Small samples for X-ray scanning are waxed to the top of a 4 × 60 mm steel pin, and this foot carries the pin with its top 62 mm above the seat. The foot stands by its own weight in a 6 H8 hole, 6 mm deep, on a carousel that accelerates at 0.4 m/s². A fork lifts it out from the side. The fork is 3.4 mm thick with a 10.5 mm slot, its tines are 22 mm over all, and a 0.5 mm spring lies under it. The fork needs about 3 mm of free height, and its spring pushes sideways with up to 0.14 N, 5 mm above the seat. The foot must find its hole from 0.8 mm off centre and never jam. Samples weigh up to 150 g, with their centre up to 83 mm high. 480 a year.

Everything here is round, so it is turned, in 303 because it machines well and resists wear at the seat. The steel also puts about 15 g low down. On a 23 mm flange with a 0.4 mm chamfer that resists 0.15 × 11.1 = 1.7 N mm of tipping, against 0.14 × 5 = 0.7 from the fork. The tallest load tips at 11.1 / 83 = 0.13 g, or 1.3 m/s², well above the carousel's 0.4.

The neck is 10 mm across and 7 mm high between the flanges, which gives the fork and spring their free height. The upper flange, 21 mm, rests on the tines.

The spigot is a cone from 4.4 mm up to a 5.96 mm land only 1 mm long. The cone finds the hole, and so short a land can't wedge when tilted. The pin is pressed 8.5 mm deep into a hole reamed to 3.97 mm. Spigot, seat face and neck are cut in one chucking.

The model, in build123d:

```python
"""Pin mount."""

import math
from build123d import *

UP = (0, 0, 1)
LEAD_IN = 0.4
REAM_SPARE = 0.6
TIGHT = 0.03
FOOT_FLANGE_D, FOOT_FLANGE_T, NECK_D, NECK_H, TOP_FLANGE_D, TOP_FLANGE_T = 23, 2, 10, 7, 21, 1.5
GROOVE_TOP = FOOT_FLANGE_T + NECK_H
SPIGOT_D, SPIGOT_H, SPIGOT_LAND, SPIGOT_TIP = 5.96, 5, 1, 4.4  # a cone finds the seat; the land that centres the mount is too short to wedge at any tilt
PIN_D = 4
PIN_L = 60
PIN_TOP = 62


def outline(points, plane=Plane.XY):
    """A face through (x, y) or (x, y, corner radius) points."""
    corners, ends = [Vector(p[0], p[1]) for p in points], []
    for k, (point, corner) in enumerate(zip(points, corners)):
        radius = point[2] if len(point) > 2 else 0
        before, after = (corners[k - 1] - corner).normalized(), (corners[(k + 1) % len(corners)] - corner).normalized()
        half = math.radians(before.get_angle(after)) / 2
        back = radius / math.tan(half) if radius else 0
        middle = corner + (before + after).normalized() * (radius / math.sin(half) - radius) if radius else None
        ends.append((corner + before * back, middle, corner + after * back))
    with BuildSketch(plane) as face:
        with BuildLine():
            for k, (start, middle, end) in enumerate(ends):
                if (start - ends[k - 1][2]).length > 1e-6:
                    Line(ends[k - 1][2], start)
                if middle is not None:
                    ThreePointArc(start, middle, end)
        make_face()
    return face.sketch


def turn(profile, mode=Mode.ADD):
    """Revolves (radius, z) points about the z axis."""
    revolve(outline(profile, Plane.XZ), Axis.Z, mode=mode)


def facing(way, points, frame=Location()):
    return [frame * Plane(point, z_dir=way).location for point in points]


def holes(shape, way, points):
    """Sinks a hole of this shape at each point of the face that looks this way."""
    with BuildPart() as tool:
        turn([(0, 0), *shape, (0, shape[-1][1])] if shape[-1][0] else [(0, 0), *shape])
    with Locations(*facing(way, points)):
        add(tool.part, mode=Mode.SUBTRACT)


def drill_point(diameter, depth):
    return [(diameter / 2, -depth), (0, -depth - diameter / 2 / math.tan(math.radians(59)))]


def reamed(diameter, depth):
    """Blind, with a lead-in."""
    pilot = round(diameter - 0.2, 1)
    return [(diameter / 2 + LEAD_IN, 0), (diameter / 2, -LEAD_IN), (diameter / 2, -depth), (pilot / 2, -depth)] + drill_point(pilot, depth + REAM_SPARE)


def mount_foot():
    """Spigot, lower flange, neck and upper flange; z = 0 is the seat's face."""
    c, spigot, tip, low, high, top = LEAD_IN, SPIGOT_D / 2, SPIGOT_TIP / 2, FOOT_FLANGE_D / 2, TOP_FLANGE_D / 2, GROOVE_TOP + TOP_FLANGE_T
    return [(0, -SPIGOT_H), (tip - c, -SPIGOT_H), (tip, c - SPIGOT_H), (spigot, -SPIGOT_LAND), (spigot, 0), (low - c, 0), (low, c), (low, FOOT_FLANGE_T), (NECK_D / 2, FOOT_FLANGE_T),
            (NECK_D / 2, GROOVE_TOP), (high, GROOVE_TOP), (high, top - c), (high - c, top)]


top = GROOVE_TOP + TOP_FLANGE_T
with BuildPart() as mount:
    turn(mount_foot() + [(0, top)])
    holes(reamed(PIN_D - TIGHT, top - PIN_TOP + PIN_L), UP, [(0, 0, top)])

result = mount.part
```
